It joins guide blocks, nut housing and table inside a covered axis. x from the screw, y from mid-carriage, z from the underside.

- Blocks: 34 wide, tops z 40, centres (±45, ±61), M4 on 26 squares, grease ports (±45, ±37.5).
- Nut housing: top z 40, M4 at (±32, -8 and 20), 5 mm dowels (±45, -8), grease ports (±45, 8). Crown 46 wide and nut flange 58 wide rise to z 54.5 between y -32 and 26.
- Screw top z 42.5; walls x ±63.5.
- Covers z 50 to 54, with a ridge of radius 31.5 about z 32.5, slotted 19 wide at x ±45; strips 28 wide pass above, at z 60.4.
- Table: 149 x 220, underside z 61. M4 at (±68.5, ±27.5 and ±91) and (±25, ±13 and ±91), 4 mm dowels (68.5, -44) and (-68.5, 44), open M6 inserts (±65.5, ±60).
- Strip deflectors: 23 wide, 29 long, from y ±86 outward, feet z 47.5, one M3 each at (±45, ±100).
- Switches: in slots along the axis's outer flanks, z 40.5. A magnet 8 x 3 in each side of the carriage, at y 110, trips them.
- Bumper faces: 980 apart, centred x ±46, z 42.5, 30 x 10. Stroke 700, plus 14 each end.

Loads: 8,800 N down, 2,600 N along. Greased from the sides. 1,000 yearly.

980 - 700 - 28 gives a length of 252. The section is nearly constant, so I extrude it in 6061-T6, then mill it from below for the blocks and from above for the strips.

Two pads sit on the blocks, with shoulders 3 deep against their inner sides. From each pad a neck 17 wide rises through its slot with 1 mm at each side, then spreads into wings under the table. A channel 29 wide in the wings lets the strip through. The wings bend most at the necks: 2,200 × 13.5 / (172 × 5.4² / 6) = 36 MPa. Roots of R2 ease that corner.

A bridge 4 thick joins the pads, 1.5 above the screw, with a window for the nut. The pads keep their full depth at the ends and meet the bumpers flat.

All block screws go in from above through the wings. The grease galleries come out of the extrusion die, so only cross holes, 28 mm deep at most, are drilled.

The model, in CadQuery:

```python
"""Carriage body."""

import math
import cadquery as cq

WIDTH = 150
HALF = WIDTH / 2
LENGTH = 1010  # base profile
COVER_Z = 54  # top of the covers
LANE_X = 45  # rails, slots and sealing strips
STROKE = 700
OVERRUN = 14  # from each limit switch to its bumpers: 900 kg at 250 mm/s run on 2.5 in 10 ms, and 2600 N stop them in 10.9 more
LEAD_IN = 0.5  # chamfer of the shoulders
PIN_FIT = 0.02  # dowel holes are reamed this much under the pin where it is pressed in, and half as much over it where it is pushed in
SIDES = (1, -1)
TAP_DRILL = {3: 2.5, 4: 3.3, 5: 4.2, 6: 5, 8: 6.8, 16: 14.5}
CLEARANCE = {3: 3.4, 4: 4.5, 5: 5.5, 6: 6.6}
COUNTERBORE = {3: 6.2, 4: 7.5, 5: 9.5, 6: 11}
SEAT_Z = 16
GUIDE_H = 24
BLOCK_W = 34
BLOCK_L = 40
BLOCK_GRID = 26
BLOCK_Y = 61
CAP_T = 7
BLOCKS = [(s * LANE_X, e * BLOCK_Y) for s in SIDES for e in SIDES]
BLOCK_SCREWS = [(x + s * BLOCK_GRID / 2, y + e * BLOCK_GRID / 2) for x, y in BLOCKS for s in SIDES for e in SIDES]
BUMPER_L = 15
FLANGE_D = 58
FLANGE_T = 10
TABLE_L = 220
TABLE_W = 149
TABLE_X = TABLE_W / 2
TABLE_SCREWS = [(s * x, e * y) for s in SIDES for e in SIDES for x, y in ((68.5, 91), (68.5, 27.5), (25, 91), (25, 13))]
INSERTS = [(s * 65.5, e * 60) for s in SIDES for e in SIDES]
INSERT_RELIEF = 4.5
SINK = 4.5  # counterbores of the M4 screws
RUN_GAP = 0.6  # between carriage and covers
WING_Z, DECK_Z = COVER_Z + RUN_GAP, 61
BODY_L = LENGTH - STROKE - 2 * (OVERRUN + BUMPER_L)
PAD_Z = SEAT_Z + GUIDE_H
PAD_TOP, BRIDGE_Z, SHELF_Z = 48, 44, 47.5
PAD_X, WING_X, NECK_W = (LANE_X - BLOCK_W / 2, 62.6), 19, 17
WING_R = 2  # roots of the wings on the necks, which carry the payload's moments
RIB_X, RIB_Z = 23, 37  # shoulders against the inner flanks of the runner blocks
BLOCK_SEAT_L = 188  # beyond it the pads keep their full depth and meet the bumpers
CHANNEL_W, CHANNEL_Z = 29, 60  # the lifted strip runs here
BAY_Y, BAY_W, CORNER_R = 86, 30, 4.5  # bays for the deflectors
TABLE_DOWELS = [(68.5, -44), (-68.5, 44)]
TABLE_DOWEL_D = 4
MOUNT_Y = (-16, 26)
RIB_GAP_Y = (MOUNT_Y[0] - 2.5, MOUNT_Y[1] + 2.5)
CROWN_X = 23
MOUNT_SCREWS = [(s * 32, y) for s in SIDES for y in (-8, 20)]
MOUNT_DOWELS = [(s * LANE_X, -8) for s in SIDES]
MOUNT_DOWEL_D = 5
MOUNT_DOWEL_DEPTH, MOUNT_DOWEL_SEAT = 6, MOUNT_DOWEL_D + PIN_FIT / 2  # in the carriage body
DOWEL_LEAD = 0.3
MAGNET_D = 8
MAGNET_T = 3
FLANK_MAGNET = (110, (RIB_Z + SHELF_Z) / 2)  # y and z in each side of the carriage body, facing the flank slots
GALLERY_Z, GREASE_Y, GREASE_D = 50.5, 8, 2
NIPPLE_X, NIPPLE_Z, NIPPLE_BAY = 71, 57.4, 18
NIPPLE_DEPTH = NIPPLE_X - LANE_X + 2
GALLERY_THREAD, EAR_THREAD = 7, 6
FEED_PORTS = [(x, math.copysign(BLOCK_Y - (BLOCK_L + CAP_T) / 2, y)) for x, y in BLOCKS]  # in the top of each block's inner end cap
NUT_PORTS = [(s * LANE_X, GREASE_Y) for s in SIDES]
DEFLECTOR_SCREW_Y = 14
DEFLECTOR_SCREWS = [(s * LANE_X, e * (BAY_Y + DEFLECTOR_SCREW_Y)) for s in SIDES for e in SIDES]


def outline(corners):
    """A sketch through corners (x, y), or (x, y, radius) where the corner is rounded."""
    points = [cq.Vector(c[0], c[1], 0) for c in corners]
    face = cq.Face.makeFromWires(cq.Wire.makePolygon(points, close=True))
    for radius in sorted({c[2] for c in corners if len(c) > 2}):
        places = [c[:2] for c in corners if c[2:] == (radius,)]
        face = face.fillet2D(radius, [v for v in face.Vertices() if any(math.dist((v.X, v.Y), p) < 1e-6 for p in places)])
    return cq.Sketch().face(face.outerWire())


def symmetric(right):
    """The outline that has these corners on the right and their mirror images on the left."""
    return outline(right + [(-c[0], *c[1:]) for c in reversed(right)])


def level(z):
    """The horizontal workplane at z."""
    return cq.Workplane("XY", origin=(0, 0, z))


def carriage_section():
    """Two pads for the runner blocks and a bridge; from each pad a neck rises through the slot and spreads under the lifted strip."""
    neck, channel, top = NECK_W / 2, CHANNEL_W / 2, DECK_Z
    section = symmetric([
        (RIB_X, BRIDGE_Z, 1), (RIB_X, RIB_Z, 1), (PAD_X[1], RIB_Z, 0.4),
        (PAD_X[1], PAD_TOP, 0.4), (LANE_X + neck, PAD_TOP, 0.4), (LANE_X + neck, WING_Z, WING_R),
        (TABLE_X, WING_Z, 0.4), (TABLE_X, top), (LANE_X + channel, top), (LANE_X + channel, CHANNEL_Z), (LANE_X - channel, CHANNEL_Z), (LANE_X - channel, top),
        (WING_X, top), (WING_X, WING_Z + 4.2), (WING_X + 4.5, WING_Z), (LANE_X - neck, WING_Z, WING_R), (LANE_X - neck, PAD_TOP, 0.4),
    ])
    # grease galleries
    return section.push([(s * LANE_X, GALLERY_Z) for s in SIDES]).circle(TAP_DRILL[5] / 2, mode="s").reset()


def block_seat(side, lead=0.0):
    """The seat of two runner blocks in a pad, with its shoulder, from above; wider by lead all round."""
    shoulder, outer, end = side * (PAD_X[0] - lead), side * (HALF + lead), BLOCK_SEAT_L / 2 + lead
    return outline([(shoulder, -end, CORNER_R + lead), (outer, -end), (outer, end), (shoulder, end, CORNER_R + lead)])


def nut_window():
    """The opening in the bridge for the crown of the nut housing, the nut's flange and its screws."""
    crown, flange = CROWN_X + 1, FLANGE_D / 2 + 1
    front, step, rear = MOUNT_Y[0] - FLANGE_T - 10, MOUNT_Y[0] + 2.5, RIB_GAP_Y[1]
    return symmetric([(flange, front, CORNER_R), (flange, step, CORNER_R), (crown, step), (crown, rear, CORNER_R)])


def deck_plan(half_width):
    """What is left of the necks and wings, from above: as long as the top plate, with a bay for each deflector."""
    end, inner, outer = TABLE_L / 2, LANE_X - BAY_W / 2, LANE_X + BAY_W / 2
    rear = [(half_width, end), (outer, end), (outer, BAY_Y, CORNER_R), (inner, BAY_Y, CORNER_R), (inner, end)]
    return symmetric([(c[0], -c[1], *c[2:]) for c in reversed(rear)] + rear)


def nipple_bay(side):
    return (
        cq.Workplane("XY", origin=(side * (NIPPLE_X + NIPPLE_BAY / 2), GREASE_Y, COVER_Z))
        .rect(NIPPLE_BAY, NIPPLE_BAY)
        .extrude(DECK_Z - COVER_Z)
        .edges("|Z")
        .fillet(CORNER_R)
    )


part = cq.Workplane("XZ").placeSketch(carriage_section()).extrude(BODY_L / 2, both=True)

deck = level(SHELF_Z).placeSketch(deck_plan(HALF)).extrude(DECK_Z - SHELF_Z)
part = part.cut(level(SHELF_Z).rect(WIDTH, BODY_L).extrude(DECK_Z - SHELF_Z).cut(deck))

for side in SIDES:
    part = part.cut(level(RIB_Z).placeSketch(block_seat(side)).extrude(PAD_Z - RIB_Z))
    part = part.cut(
        level(RIB_Z)
        .placeSketch(block_seat(side, LEAD_IN), block_seat(side).moved(cq.Location((0, 0, LEAD_IN))))
        .loft(ruled=True)
    )
part = part.cut(level(RIB_Z).placeSketch(nut_window()).extrude(PAD_TOP - RIB_Z))
part = part.cut(
    cq.Workplane("XY", origin=(0, RIB_GAP_Y[0], RIB_Z))
    .box(2 * LANE_X, RIB_GAP_Y[1] - RIB_GAP_Y[0], PAD_Z - RIB_Z, centered=(True, False, False))
)
for side in SIDES:
    part = part.cut(nipple_bay(side))

part = (
    part.copyWorkplane(level(DECK_Z))
    .pushPoints(BLOCK_SCREWS + MOUNT_SCREWS)
    .cboreHole(CLEARANCE[4], COUNTERBORE[4], DECK_Z - PAD_TOP + SINK, DECK_Z - PAD_Z)
)
part = part.copyWorkplane(level(DECK_Z)).pushPoints(TABLE_SCREWS).hole(4, DECK_Z - WING_Z)
part = (
    part.copyWorkplane(level(DECK_Z))
    .pushPoints(TABLE_DOWELS)
    .cskHole(TABLE_DOWEL_D - PIN_FIT, TABLE_DOWEL_D - PIN_FIT + 2 * DOWEL_LEAD, 90, DECK_Z - WING_Z)
)
part = part.copyWorkplane(level(DECK_Z)).pushPoints(INSERTS).hole(CLEARANCE[6], INSERT_RELIEF)

# a push fit on the m6 pins, which back up the screws' grip against the thrust
underside = cq.Workplane(cq.Plane(origin=(0, 0, PAD_Z), xDir=(1, 0, 0), normal=(0, 0, -1)))
part = (
    part.copyWorkplane(underside)
    .pushPoints([(x, -y) for x, y in MOUNT_DOWELS])  # y runs backwards seen from below
    .cskHole(MOUNT_DOWEL_SEAT, MOUNT_DOWEL_SEAT + 2 * DOWEL_LEAD, 90, MOUNT_DOWEL_DEPTH)
)

# grease goes from each nipple down to the gallery, and on to two runner blocks and the nut housing
for ports, top in ((FEED_PORTS, GALLERY_Z), (NUT_PORTS, NIPPLE_Z)):
    part = part.cut(level(PAD_Z).pushPoints(ports).circle(GREASE_D / 2).extrude(top - PAD_Z))
for side in SIDES:
    for d, depth in ((3, EAR_THREAD), (TAP_DRILL[3], NIPPLE_DEPTH)):
        part = part.cut(
            cq.Workplane("YZ", origin=(side * NIPPLE_X, GREASE_Y, NIPPLE_Z))
            .circle(d / 2)
            .extrude(-side * depth)
        )
for end in SIDES:
    part = part.cut(
        cq.Workplane("XZ", origin=(0, end * BAY_Y, GALLERY_Z))
        .pushPoints([(s * LANE_X, 0) for s in SIDES])
        .circle(5 / 2)
        .extrude(end * GALLERY_THREAD)
    )
part = part.copyWorkplane(level(SHELF_Z)).pushPoints(DEFLECTOR_SCREWS).hole(3, SHELF_Z - RIB_Z)
for side in SIDES:
    part = part.cut(
        cq.Workplane("YZ", origin=(side * PAD_X[1], *FLANK_MAGNET))
        .circle((MAGNET_D + 0.1) / 2)
        .extrude(-side * MAGNET_T)
    )

result = part
```
